- Closes the cable opening in a cabinet's side wall and holds two cable glands. One per machine, 60 a year.
- Datum: centre of the opening, which is 84 mm wide and 184 mm high, in 2 mm steel sheet.
- Four M6 threads in the wall at (±45, ±108) mm.
- Glands: two of size M63, one above the other, each in a 63.3 mm hole; their nuts must fit through the opening.
- Current: up to 327 A alternating. Some sites use single conductors, so that supply and return pass through different glands.
- The plate takes the pull of heavy cables, indoors and dry.
- Installers remove it to fit the glands.

A single conductor through a steel plate has a closed ring of magnetic material round it, and at 327 A that ring heats. Aluminium avoids this, so the plate is 5052, laser cut and tumbled to take off the burrs. The steel opening behind it surrounds both glands together, where the opposite currents cancel.

I make it 3 mm thick, more than the wall, as it carries the cables and has two large holes. The holes are 100 mm apart, which leaves 36.7 mm of plate between them for the gland nuts. A brass M63 nut of about 70 mm across flats is 81 mm over its corners, so the two nuts take 181 mm in height and 81 mm in width. They pass through the 184 × 84 mm opening with about 3 mm to spare each way; nuts of more than 84 mm over their corners are too large for it.

The outline is 120 × 240 mm with 6 mm corners. It overlaps the opening by 18 mm at the sides and 28 mm at the ends, room for the four 6.6 mm screw holes.

The part in OpenSCAD (millimetres):

```openscad
// Gland plate.

$fn = 96;

CLEAR_6 = 6.6;
GLAND_PLATE = [120, 240];
GLAND_R = 6;
GLAND_T = 3;
GLAND_HOLE = 63.3;
GLAND_PITCH = 100;
GLAND_SCREWS = [90, 216];

module corners(w, h) {
    for (x = [-1, 1], y = [-1, 1])
        translate([x * w / 2, y * h / 2])
            children();
}

module rounded_rectangle(size, r) {
    offset(r = r)
        square([size[0] - 2 * r, size[1] - 2 * r], center = true);
}

module plate() {
    linear_extrude(height = GLAND_T)
        difference() {
            rounded_rectangle(GLAND_PLATE, GLAND_R);
            for (y = [-1, 1])
                translate([0, y * GLAND_PITCH / 2])
                    circle(d = GLAND_HOLE);
            corners(GLAND_SCREWS[0], GLAND_SCREWS[1])
                circle(d = CLEAR_6);
        }
}

plate();
```
